Base plate for a benchtop plate dispenser, 60 a year. Positions are (x, y) from the base's middle. Top at 9 above the bench, with 2.5 or more free beneath for screw heads. Welded shells drop over it: inside ±292.5 by ±70, then a ±131 neck, then ±142.5 from y 85.5 to 282.5. Spills drip along y ±49.5.

Rail 12 x 550 at y −17, underside at 8, 22 M3 at 25. Arm post: M4 (−30/8, 123/139), 4 mm dowels (−30/8, 131); 50 N acts 175 ahead. M4 from below: (126.5, 135/225), (−136.5, 179/197), (0, 245). M3 from below: base shell (0/±205, ±62.5), bracket (−236/−216, 21). M3 from above: (−115/−65/30/100, 97), (237/255, 21.5), (±279.85, −28.5), (282.5, 31/40.5), (−98, 54), (−82, 98). M4 from above: (−160, 41.5), (−50/75/200, 42). Motor and bracket dip below the top at x −289 to −247, y 18 to 64. A 24 mm idler turns 0.3 above (277, 12.5).

Everything is located from this plate, so it is one flat piece of 6061, laser cut, then milled and drilled. At 6 mm thick it still has 5 mm for the M3 threads under the rail. The arm's 50 N x 175 mm makes 5.6 MPa across the 259 mm neck.

The outline stands 1.5 mm inside both shells, because welded shells vary. The base shell's M3 screws pass through 4 mm holes for the same reason. The rail lies in a milled seat 1 mm deep and 12.1 wide, which keeps it straight over its length; a hole at each end drains the seat.

The rear left corner is notched for the motor. A 19 x 15 window gives the idler and its belt room. Ten 8 mm drains lie under the two drip lines, so spilt liquid leaves instead of pooling round the leads. The post's dowel holes have 0.05 mm of play, while its screws pass through 4.5 mm holes and only clamp.

CAD program (CadQuery, mm):

```python
"""Floor plate."""

import cadquery as cq

CLEAR = {3: 3.4, 4: 4.5, 5: 5.5}  # clearance holes for M3, M4 and M5 screws
SLIDE = 0.05
LOOSE_HOLE = 4
WELD_PLAY = 1.5  # between a welded shell and what stands in it; the holes that place a shell are cut after welding
SKIN_T = 2.5
DOWEL_D = 4
BAND_REACH = 8
FOOT_H = 3
FLOOR_T = 6
FLOOR_TOP = FOOT_H + FLOOR_T
BASE_L = 590
BASE_W = 145
BASE_CORNER = 12
SLOT_Y = 49.5
LUG_W = 15
COVER_LUGS = [(x, s * (BASE_W / 2 - SKIN_T - LUG_W / 2)) for x in (-205, 0, 205) for s in (-1, 1)]
DRAIN_D, DRAINS = 8, [(x, s * SLOT_Y) for x in (-230, -135, 0, 135, 235) for s in (-1, 1)]  # under the two lines where spills drip
NECK_HALF = 129.5  # the floor plate between base and tower
LEAD_X, LEAD_Y = -90, 32  # the tray's leads lie on the floor, and cross to the tower in a duct
LEAD_CLIPS = [(3, -160), (4, -50), (4, 75), (4, 200)]  # bore and x
DUCT_Y = (46, 106)
DUCT_SCREWS = [(LEAD_X - 8, DUCT_Y[0] + 8), (LEAD_X + 8, DUCT_Y[1] - 8)]
TOWER_HALF = 145
TOWER_FRONT = 83
TOWER_BACK = 285
INSIDE = TOWER_HALF - SKIN_T
WALL_Y = TOWER_FRONT + 1
WALL_FEET = [(x, WALL_Y + 13) for x in (-115, -65, 30, 100)]
EARTH_FLOOR = (0, 245)
SIDE_Y = 188
PUMP_PLATE_FEET = [(INSIDE - 16, y) for y in (135, 225)]
POST_T = 12
POST_FEET = [(POST_T / 2 - INSIDE, SIDE_Y + y) for y in (-9, 9)]
NEMA17 = dict(side=42.3, length=40, holes=31, deep=4.5, shaft=24, cap=8, corner=4.5)
MGN12 = dict(w=12, h=8, waist=10, pitch=25, sink=4.5, top=13, gap=3, wide=27, long=34.7, steel=21.7, bx=15, by=20, deep=3.5)
IDLER_W = 9
SHIM_T = 1
BUMPER_D = 10
FLAG_T = 1
SPACER_H = 10
SENSOR_AT = (-9.5, -7)
SENSOR_HOLES = [(2.5, 7), (12, 7)]
TRAY_RANGE = (-295, 150)
RAIL_Y, RAIL_L, RAIL_Z = -17, 550, FLOOR_TOP - 1
RAIL_HOLES = [((k - 10.5) * MGN12["pitch"], RAIL_Y) for k in range(22)]
SPINE_X = -sum(TRAY_RANGE) / 2
BLOCK_SPACING = 70
BUMPERS = [(s * (TRAY_RANGE[1] + SPINE_X + (BLOCK_SPACING + MGN12["long"] + BUMPER_D) / 2), RAIL_Y - 11.5) for s in (-1, 1)]
DRIVE_X = -268
DRIVE_Y = 24
BRACKET_T = 6
BELT_Y = DRIVE_Y - BRACKET_T - SHIM_T - IDLER_W / 2
IDLER_X = 277
BRACKET_FEET = [(x, DRIVE_Y - BRACKET_T / 2) for x in (-236, -216)]
TENSIONER_T = 7
IDLER_FEET = [(IDLER_X + x, DRIVE_Y - BRACKET_T + TENSIONER_T / 2) for x in (-40, -22)]
LEG_T = 5
TRAY_SENSOR = cq.Location((275.5, SLOT_Y + (LEG_T + FLAG_T) / 2 + SENSOR_AT[0], FLOOR_TOP + SPACER_H), (0, 0, -90))
ARM_X = -11
UPRIGHT_Y = 131
UPRIGHT_HOLES = [(ARM_X + x, UPRIGHT_Y + y) for x in (-19, 19) for y in (-8, 8)]
UPRIGHT_DOWELS = [(x, UPRIGHT_Y) for x, _ in UPRIGHT_HOLES[::2]]


x, y, r, tower = BASE_L / 2 - SKIN_T - WELD_PLAY, BASE_W / 2 - SKIN_T - WELD_PLAY, BASE_CORNER - SKIN_T, INSIDE - WELD_PLAY
notch_x, notch_y = DRIVE_X + NEMA17["side"] / 2 + 2, DRIVE_Y - BRACKET_T - 0.5
front, back = TOWER_FRONT + SKIN_T + WELD_PLAY, TOWER_BACK - SKIN_T - WELD_PLAY

# (x, y) or (x, y, radius)
corners = [
    (-x, -y, r), (x, -y, r), (x, y, r), (NECK_HALF, y), (NECK_HALF, front), (tower, front, 3), (tower, back, r), (-tower, back, r),
    (-tower, front, 3), (-NECK_HALF, front), (-NECK_HALF, y), (notch_x, y, 2), (notch_x, notch_y), (-x, notch_y, 2)]
plate = cq.Workplane("XY", origin=(0, 0, FLOOR_TOP)).polyline([c[:2] for c in corners]).close().extrude(-FLOOR_T)
for u, v, *radius in corners:
    if radius:
        plate = plate.edges(cq.selectors.NearestToPointSelector((u, v, FOOT_H + FLOOR_T / 2))).fillet(radius[0])

# seat for a 12 mm profile rail
rail_seat = (
    cq.Workplane("XY", origin=(0, RAIL_Y, RAIL_Z))
    .box(RAIL_L + 10, MGN12["w"] + 0.1, FLOOR_TOP - RAIL_Z, centered=(True, True, False))
    .edges("|Z").fillet(4.5)
)
# lets the belt pass under the idler's flange
belt_slot = (
    cq.Workplane("XY", origin=(IDLER_X - 11, BELT_Y - 10, FOOT_H))
    .box(19, 15, FLOOR_T, centered=False)
    .edges("|Z").fillet(2)
)

sensor_screws = [(TRAY_SENSOR * cq.Location((u, v, 0))).toTuple()[0][:2] for u, v in SENSOR_HOLES]
clip_screws = [(u, LEAD_Y + d / 2 + BAND_REACH) for d, u in LEAD_CLIPS]
rail_drains = [(s * (RAIL_L + 5) / 2, RAIL_Y) for s in (-1, 1)]  # drain the rail's seat

result = (
    plate.cut(rail_seat)
    .pushPoints(RAIL_HOLES + BUMPERS + WALL_FEET + IDLER_FEET + DUCT_SCREWS + sensor_screws).hole(3)
    .pushPoints(clip_screws).hole(4)
    .pushPoints(BRACKET_FEET).hole(CLEAR[3])
    .pushPoints(COVER_LUGS).hole(LOOSE_HOLE)
    .pushPoints(UPRIGHT_HOLES + PUMP_PLATE_FEET + POST_FEET + [EARTH_FLOOR]).hole(CLEAR[4])
    .pushPoints(UPRIGHT_DOWELS).hole(DOWEL_D + SLIDE)
    .pushPoints(rail_drains).hole(CLEAR[4])
    .pushPoints(DRAINS).hole(DRAIN_D)
    .cut(belt_slot)
)
```
